This gear takes the motor's torque and passes it to a pinion on the same pin, up to about 11 mN m; above that the two must slip and click.
- Pinion side (height 0): two springy arms, 1.25 mm high, reach into this gear. Each has a round bump of 0.8 mm radius, centred 4.8 mm from the pin. The bumps stand 202.5 degrees apart. They slip at the right torque when pressed in by 0.35 mm.
- Motor side: driven by a 10-tooth pinion, module 0.5, profile shift +0.3, 10 mm away, at heights -0.2 to 2.8. The ratio is 3 to 1.
- On that same shaft a gear of 15.7 mm diameter turns at heights 2.8 to 5.0.
- Pin: fixed steel, 1.5 mm. A fixed boss faces this gear at height 4.8.
- Greased, about 1,100 rpm; each toy has four, so 800,000 a year.

The bumps' spacing fixes the notches. 202.5 degrees and the remaining 157.5 must both be whole steps, so that both bumps drop in together. Steps of 22.5 degrees do that: 16 notches, nine one way and seven the other.

The notches lie in the wall of a pocket 1.35 mm deep, 0.1 mm more than the arms. Their bottoms are at 5.75 mm radius, where a bump sits almost free. The crests are at 5.25 mm, which presses a bump in by 4.8 + 0.8 - 5.25 = 0.35 mm.

Thirty teeth give the 3 to 1 ratio. Their roots lie at 6.7 mm radius, so about 1 mm of rim stands behind the notches. The gear is 2.2 mm thick, and 0.85 mm is left under the pocket. That alone would guide it poorly, so a 3.5 mm hub brings the bore to 3.25 mm. It clears the neighbouring gear by about 0.4 mm and ends 0.2 mm short of the boss.

Moulded acetal, once greased, slides on steel and on itself, and bears the clicking.

The part in CadQuery (millimetres):

```python
"""Clutch wheel."""

import math
import cadquery as cq

DRAFT = 0.7
MODULE = 0.5
WHEEL_Z = 30
SHIFT = 0.3
BACKLASH = 0.1
PRESSURE = math.radians(20)
WHEEL_FACE = 2.2
GEAR_BOSS_D = 3.5
PIN_D = 1.5
GEAR_RUN = 0.12
NOTCHES = 16
NOTCH_RADII = (5.25, 5.75)
CLUTCH_DEEP = 1.35
CLUTCH_HUB_H = 2.4


def polar(r, angle):
    return (r * math.cos(math.radians(angle)), r * math.sin(math.radians(angle)))


def teeth(count, shift):
    """An involute outline with a tooth on +x."""
    pitch = MODULE * count / 2
    base, root, tip = pitch * math.cos(PRESSURE), pitch - MODULE * (1.25 - shift), pitch + MODULE * (1 + shift)
    involute = lambda a: math.tan(a) - a
    thick = MODULE * (math.pi / 2 + 2 * shift * math.tan(PRESSURE)) - BACKLASH / 2
    half = lambda r: math.degrees(thick / (2 * pitch) + involute(PRESSURE) - involute(math.acos(min(base / r, 1))))
    step = 360 / count
    radii = [base, base + 0.4 * (tip - base), tip]
    outline = cq.Workplane("XY").moveTo(*polar(root, half(root) - step))
    for k in range(count):
        rise, fall = ([polar(r, k * step + side * half(r)) for r in radii] for side in (-1, 1))
        outline = (
            outline.lineTo(*polar(root, k * step - half(root)))
            .lineTo(*rise[0])
            .threePointArc(rise[1], rise[2])
            .lineTo(*fall[2])
            .threePointArc(fall[1], fall[0])
            .lineTo(*polar(root, k * step + half(root)))
        )
    return outline.close()


BUMP_ANGLE = 180 * 9 / NOTCHES  # nine notches lie between the two bumps

notches = (
    cq.Workplane("XY")
    .polyline([polar(NOTCH_RADII[1 - k % 2], BUMP_ANGLE + 180 * k / NOTCHES) for k in range(2 * NOTCHES)])
    .close()
    .extrude(CLUTCH_DEEP)
)

# A drafted boss, GEAR_BOSS_D across at its tip
boss = (
    cq.Workplane("XY", origin=(0, 0, WHEEL_FACE))
    .circle(GEAR_BOSS_D / 2 + math.tan(math.radians(DRAFT)) * CLUTCH_HUB_H)
    .extrude(CLUTCH_HUB_H, taper=DRAFT)
)

wheel = teeth(WHEEL_Z, -SHIFT).extrude(WHEEL_FACE).cut(notches).union(boss)

# A hole with a lead-in at the clutch floor
wheel = (
    wheel.faces(">Z")
    .workplane(origin=(0, 0, 0))
    .hole(PIN_D + GEAR_RUN)
    .edges(cq.selectors.NearestToPointSelector((0, 0, CLUTCH_DEEP)))
    .chamfer(0.25)
)

result = wheel
```
